- Seals the joint between two halves of an outdoor blind-motor coupling against dust and splashes (IP54).
- It sits round a keyed plastic nose, 18.8 x 10.3 mm, against the flat neck face at the nose's root. The neck is 23 mm wide and 20.8 mm high. The nose is midway across it, with its underside 5.3 mm above the neck's.
- The other half presses on it with a rounded-rectangular bead, 0.8 mm wide at its root, that starts 0.3 mm outside the nose. When locked, the bead's crest stands 1.8 mm from the neck face. The bead stands in a recess, 22.4 mm wide and 18.9 mm high, that closes over the gasket; it reaches 4.2 mm below the nose and 4.4 mm above it.
- A thumb-operated lock supplies the force; about 50 N is available in the locked position.
- It must stay on the nose while the coupling is open, with no tools or glue to fit it.
- -20 to +70 °C, with years of compression.
- 30,000 a year.

The 1.8 mm gap at the bead fixes the thickness. At 2.4 mm the rubber is squeezed by 0.6 mm, or 25%, enough to follow the faces without overloading the lock. I choose EPDM because it stands weather and ozone, and a soft 40 Shore A because only 50 N is available.

The opening follows the nose's keyed outline but is 0.2 mm smaller all round, except at the floors of the two channels between the lobes, which it matches. The gasket is stretched on and holds itself when the coupling is open.

It is compression moulded. The section has a step: a 1.0 mm heel against the neck, set in by 0.5 mm, and a 1.4 mm front. The mould parts at that step, so the flash forms on the shoulder and both sealing faces stay clean.

CAD program (FreeCAD, mm):

```python
"""Face gasket. 40 Shore A, as moulded: the nose's lobes stretch it by STRETCH, and the locked mate's bead squeezes it to 1.8.

The neck face is at x = 0 and the nose points to -x; y = 0 is the neck's middle, and z is up, with the neck's underside at z = 1.4.
"""

import math

import FreeCAD as App
import Part
from FreeCAD import Vector

NOSE_W = 18.8
NOSE_Z = 6.7
NOSE_TOP = 17
PITCH = 6.5
CHANNEL_TOP, CHANNEL_FLOOR, CHANNEL_Z, LOBE_R = 2.4, 0.8, 13.2, 1.6
GASKET_W, GASKET_Z, GASKET_TOP, GASKET_T, GASKET_RS, HEEL_T, HEEL_IN = 22, 4.6, 21, 1.4, (2, 2.5), 1, 0.5
STRETCH = 0.2


def rounded(corners):
    """A polygon from (y, z, corner radius), across the product at x = 0."""
    points = [Vector(0, y, z) for y, z, radius in corners]
    arcs = []
    for i, (y, z, radius) in enumerate(corners):
        corner = points[i]
        back = (points[i - 1] - corner).normalize()
        ahead = (points[(i + 1) % len(points)] - corner).normalize()
        half_angle = back.getAngle(ahead) / 2
        setback = radius / math.tan(half_angle)
        middle = (back + ahead).normalize() * (radius / math.sin(half_angle) - radius)
        arcs.append((corner + back * setback, corner + middle, corner + ahead * setback))
    edges = []
    for i, (start, middle, end) in enumerate(arcs):
        edges.append(Part.Arc(start, middle, end).toShape())
        edges.append(Part.LineSegment(end, arcs[(i + 1) % len(arcs)][0]).toShape())
    return Part.Face(Part.Wire(edges))


def nose_outline(grow=0, channel_z=CHANNEL_Z):
    """STAK 3 key: three lobes, of which the one at -y has a square outer corner."""
    half, top, bottom = NOSE_W / 2 + grow, NOSE_TOP + grow, NOSE_Z - grow
    wide = CHANNEL_TOP / 2 - grow
    narrow = wide - (CHANNEL_TOP - CHANNEL_FLOOR) / 2 * (NOSE_TOP - channel_z) / (NOSE_TOP - CHANNEL_Z)
    corners = [(-half, bottom, 0.3), (half, bottom, 0.3), (half, top, LOBE_R)]
    for y in (PITCH / 2, -PITCH / 2):
        corners += [(y + wide, top, LOBE_R), (y + narrow, channel_z, 0.4), (y - narrow, channel_z, 0.4), (y - wide, top, LOBE_R)]
    return rounded(corners + [(-half, top, 0.3)])


layers = []
for x, thick, inset in ((0, HEEL_T, HEEL_IN + STRETCH), (-HEEL_T, GASKET_T, STRETCH)):
    half, low, high = GASKET_W / 2 - inset, GASKET_Z + inset, GASKET_TOP - inset
    r_low, r_high = (radius - inset for radius in GASKET_RS)
    outline = rounded([(-half, low, r_low), (half, low, r_low), (half, high, r_high), (-half, high, r_high)])
    layers.append(outline.translated(Vector(x, 0, 0)).extrude(Vector(-thick, 0, 0)))

nose = nose_outline(-STRETCH).extrude(Vector(-HEEL_T - GASKET_T, 0, 0))
gasket = layers[0].fuse(layers[1]).cut(nose).removeSplitter()

result = gasket
Part.show(result)
```
